An encoder rides on the end of a motor shaft that may run out by 0.05 mm, and its body has to be kept from turning without loading its own bearings. This piece ties the body to the fixed housing. The body has two M3 threads 38 mm apart on one centre line; the housing has two M3 posts 66 mm apart on the line at right angles. The two sets face each other, with only this piece's thickness between their planes. The encoder's 14 mm hub turns through the middle. Two other posts, 8.4 mm across, stand at 32.9 mm to each side and 19 mm up. The housing's round wall is 84 mm across inside at this height. There are 2 mm free toward the encoder and 6.5 mm toward the housing floor. Any twist appears as position error. It works at up to 115 °C, 2,000 a year.

The body must float sideways yet not rotate, so I use two sets of parallel links at right angles in one flat piece. It is laser cut from 0.5 mm 301 spring steel, with no joints to wear or rattle.

A frame hangs on the housing screws by two links and carries the encoder's screws on four. All links are 1.5 mm wide. The pair is free over 15 mm and gives sideways: 2 × 12EI/L³ is about 190 N/mm with rigid ends. The four are free over 17 mm and give up and down at about 265 N/mm. So 0.05 mm of run-out loads the encoder with under 14 N. Turning pulls and pushes the links lengthwise, where they are far stiffer.

A 26 mm bar across the frame keeps it from racking. Its 18 mm bore leaves 2 mm round the hub. The frame's sides pass the two posts with about 0.7 mm to spare.

The model, in build123d:

```python
"""Torque arm. A frame that hangs on the housing by two links along y, and carries the encoder on four along x.

It gives radially (160 and 220 N/mm) and along the axis, and is stiff against turning (2700 N m a radian)."""

import math
from build123d import *

CLEARANCE = {3: 3.4, 4: 4.5, 5: 5.5, 6: 6.6}  # ISO 273, medium
SMALL_THREAD = 3
ARM_T = 0.5
ARM_CIRCLE = 66
ARM_INNER_CIRCLE = 38
ARM_TAB_D = 8
ARM_LINK_W, ARM_WINDOW, ARM_SIDE_W, ARM_BAR_W, ARM_BORE, ARM_FOOT_H, ARM_R = 1.5, 42, 7, 26, 18, 6, 0.8


def polar(radius, degrees):
    return radius * math.cos(math.radians(degrees)), radius * math.sin(math.radians(degrees))


def ring_of(circle, count, start=0):
    return [polar(circle / 2, start + 360 * k / count) for k in range(count)]


ARM_HOLES, ENCODER_HOLES = ring_of(ARM_CIRCLE, 2), ring_of(ARM_INNER_CIRCLE, 2, 90)

x, y, side, link = ARM_CIRCLE / 2, ARM_INNER_CIRCLE / 2, ARM_WINDOW / 2, ARM_LINK_W / 2
foot = [(side, -y), (side, -y - ARM_FOOT_H), (x - ARM_FOOT_H / 3, -y - ARM_FOOT_H), (x + link, -y - ARM_FOOT_H / 2), (x + link, 0), (x - link, 0), (x - link, -y)]
with BuildPart() as arm:
    with BuildSketch() as flat:
        Polygon(*foot, align=None)
        mirror(about=Plane.YZ)
        Rectangle(ARM_WINDOW + 2 * ARM_SIDE_W, 2 * (y + link))
        Rectangle(ARM_WINDOW, 2 * (y - link), mode=Mode.SUBTRACT)
        Rectangle(ARM_WINDOW, ARM_BAR_W)
        with Locations(*ARM_HOLES, *ENCODER_HOLES):
            Circle(ARM_TAB_D / 2)
        fillet([v for v in flat.vertices() if len([e for e in flat.edges() if v in e.vertices() and e.geom_type == GeomType.LINE])], ARM_R)
        with Locations(*ARM_HOLES, *ENCODER_HOLES):
            Circle(CLEARANCE[SMALL_THREAD] / 2, mode=Mode.SUBTRACT)
        Circle(ARM_BORE / 2, mode=Mode.SUBTRACT)
    extrude(amount=ARM_T)

result = arm.part
```
